A tracking headpiece has to dock on a headset's headband, up to 45 x 15 mm, and come off by hand many times, while this piece stays strapped on with a 4.8 x 1.3 mm tie. The headpiece ends in a curved saddle 12 mm deep from front to back and 3 mm thick, with a 42 mm inner radius, reaching 19° each side of a central neck, 9.5 mm wide and 3.8 mm long, that joins its outer side to a wide body. At 11.5° each side, the outer curve has a notch 0.3 mm deep at mid-depth, and at 15° the rear of the inner curve has a recess 3.5 wide, 1.45 deep and 2 mm long. Knocks of up to 10 N come sideways, 80 mm above the saddle and 45 mm in front of it; 200 are needed a year, with no tooling.

The saddle slides in from the front, so the piece is one profile 11 mm high. Printed flat in PETG, its hooks flex along their layers.

The body is 5 mm thick and follows the saddle's inner curve. Its hollow underside is curved more tightly than a headband, so it stands on its two ends and does not rock sideways. A channel 10 x 2.6 mm takes the tie below the saddle's path.

Two hooks, 1.6 mm thick but 1.3 mm at the top of the curl, bear on the saddle at 11.5°. They are drawn 0.3 mm too close and so press it onto its seat. Barbs 0.3 mm high snap into the notches, and two lugs in the recesses stop the slide.

The hooks are the weak point. Its height alone gives the full knock 10 x 80 = 0.8 N m, or about 35 N on one hook, 23 mm from the saddle's far end, and the hook bends before that. Stiffer hooks would be hard to dock by hand, so this is the piece that gives if the headset cannot shift.

The part in FreeCAD (millimetres):

```python
"""Headband clip. A dock that stays tied to the headband; the saddle slides in from the front, over the tie.

The origin is the middle of the neck's outer end, level with the saddle's rear face; y points away from the headband, z to the front.
"""

import math
import FreeCAD as App
import Part
from FreeCAD import Vector

FIT = 0.25  # play a side where a piece drops into a printed one
FRAME_H = 12
SADDLE_R = 42  # hollow side, on this clip
SADDLE_T = 3
SADDLE_GAP = 3.8  # from the headpiece's wide body to the saddle's crown
SADDLE_ANGLE = 19  # each wing
CLIP_T, CLIP_H = 5, 11
CLIP_ANGLE = 18
CLIP_HOOK_T = 1.6
CLIP_OUTSIDE = [(16, -12.5), (18.4, -7.8), (17, -3.9), (13, -2.5)]
CLIP_INSIDE = [(13, -3.8), (16, -5), (16.8, -7.6), (15.6, -9.6)]
CLIP_HOOK_ANGLE = 11.5  # where each hook bears on its wing
CLIP_PRELOAD = 0.3  # each hook is drawn free, that far into its wing, and so presses the saddle onto its seat
BARB_H, BARB_L, BARB_W, BARB_CREST = 0.3, 1.4, 1.2, 0.8  # on each hook
CLIP_NOTCH_W, CLIP_NOTCH_D, CLIP_RIM = 10, 2.6, 1  # the tie's way, and the raised rim round it
STOP_W, STOP_D, STOP_H, STOP_ANGLE = 3, 1.2, 2, 15  # two lugs at the clip's back, on which the saddle stops
Z = Vector(0, 0, 1)


def polar(radius, angle, centre=Vector(0, 0, 0)):
    """The point at that angle from +y, toward +x."""
    return centre + Vector(radius * math.sin(math.radians(angle)), radius * math.cos(math.radians(angle)), 0)


SADDLE_CENTRE = Vector(0, -SADDLE_GAP - SADDLE_T - SADDLE_R, 0)


def spline(points, start, end):
    """A smooth cubic through the points, with chord lengths as parameters and the given end derivatives."""
    h = [(b - a).Length for a, b in zip(points, points[1:])]
    n = len(h)
    slopes = [start] + [Vector(0, 0, 0)] * (n - 1) + [end]
    for _ in range(60):  # relaxes to equal curvature on both sides of each point
        for i in range(1, n):
            chords = (points[i] - points[i - 1]) * (3 * h[i] / h[i - 1]) + (points[i + 1] - points[i]) * (3 * h[i - 1] / h[i])
            slopes[i] = (chords - slopes[i - 1] * h[i] - slopes[i + 1] * h[i - 1]) * (0.5 / (h[i - 1] + h[i]))
    poles = [points[0], points[0] + start * (h[0] / 3)]
    for i in range(1, n):
        near = points[i] + slopes[i] * (h[i] / 3)
        far = points[i + 1] - slopes[i + 1] * (h[i] / 3)
        poles.append(near + (near - far) * (h[i - 1] / h[i]))
    poles += [points[-1] - end * (h[-1] / 3), points[-1]]
    curve = Part.BSplineCurve()
    curve.buildFromPolesMultsKnots(poles, [4] + [1] * (n - 1) + [4], [float(sum(h[:i])) for i in range(n + 1)], False, 3)
    return curve.toShape()


def rounded_block(width, depth, radius, z, height):
    """A block with rounded upright edges, centred on the saddle's hollow arc."""
    middle = polar(SADDLE_R, 0, SADDLE_CENTRE)
    block = Part.makeBox(width, depth, height, middle + Vector(-width / 2, -depth / 2, z))
    return block.makeFillet(radius, [e for e in block.Edges if e.BoundBox.ZLength > height / 2])


def barbs(width, preload=0.0):
    """Two barbs with a shallow ramp each way, on the wings' crown, where the clip's hooks bear."""
    profile = [(-BARB_H, BARB_CREST / 2), (-BARB_H, -BARB_CREST / 2), (BARB_H, -BARB_L), (BARB_H, BARB_L)]
    crown = SADDLE_CENTRE + Vector(-width / 2, SADDLE_R + SADDLE_T - preload, FRAME_H / 2)
    points = [crown + Vector(0, y, z) for y, z in profile]
    wedge = Part.Face(Part.makePolygon(points + points[:1])).extrude(Vector(width, 0, 0))
    return [wedge.rotated(SADDLE_CENTRE, Z, s * CLIP_HOOK_ANGLE) for s in (-1, 1)]


def stops(play=0.0):
    """Two lugs on the saddle's hollow arc, at its back."""
    width, depth = STOP_W + 2 * play, 2 * (STOP_D + play)
    lug = Part.makeBox(width, depth, STOP_H, SADDLE_CENTRE + Vector(-width / 2, SADDLE_R - depth / 2, 0))
    return [lug.rotated(SADDLE_CENTRE, Z, s * STOP_ANGLE) for s in (-1, 1)]


outer = SADDLE_R - CLIP_T
hook = SADDLE_R + SADDLE_T - CLIP_PRELOAD + CLIP_HOOK_T / 2
at = lambda radius, angle: polar(radius, angle, SADDLE_CENTRE)

outer_arc = Part.Arc(at(outer, -CLIP_ANGLE), at(outer, 0), at(outer, CLIP_ANGLE)).toShape()
hollow_arc = Part.Arc(at(SADDLE_R, -SADDLE_ANGLE), at(SADDLE_R, 0), at(SADDLE_R, SADDLE_ANGLE)).toShape()
curls = []
for s in (-1, 1):  # the curled ends
    nose = at(hook, s * CLIP_HOOK_ANGLE)
    over, front, under = (polar(CLIP_HOOK_T / 2, s * a, nose) for a in (-20, -110, -200))
    outside = [at(outer, s * CLIP_ANGLE)] + [Vector(s * x, y, 0) for x, y in CLIP_OUTSIDE] + [over]
    inside = [under] + [Vector(s * x, y, 0) for x, y in CLIP_INSIDE] + [at(SADDLE_R, s * SADDLE_ANGLE)]
    curls.append([
        spline(outside, polar(1, s * (90 + CLIP_ANGLE)), polar(1, -s * 110)),
        Part.Arc(over, front, under).toShape(),
        spline(inside, polar(1, s * 70), polar(1, s * (SADDLE_ANGLE - 90))),
    ])
left, right = curls
outline = Part.Wire(left + [hollow_arc] + right[::-1] + [outer_arc])
clip = Part.Face(outline).extrude(Vector(0, 0, CLIP_H))

# the tie's way
notch = rounded_block(CLIP_NOTCH_W, 2 * CLIP_NOTCH_D, 0.8, 0, 2 * FRAME_H)
clip = clip.cut(notch)
clip = clip.makeChamfer(0.25, [e for e in clip.Edges if e.BoundBox.ZLength < 1])

# its rim
rim = rounded_block(CLIP_NOTCH_W + 2 * CLIP_RIM, 2 * (CLIP_NOTCH_D + CLIP_RIM), 0.8 + CLIP_RIM, CLIP_H - CLIP_RIM, 2 * CLIP_RIM)
rim = rim.cut(notch).common(Part.makeCylinder(SADDLE_R - FIT, 2 * FRAME_H, SADDLE_CENTRE))
clip = clip.fuse(rim).removeSplitter()

clip = clip.fuse(barbs(BARB_W, CLIP_PRELOAD) + stops()).removeSplitter()

result = clip
Part.show(result)
```
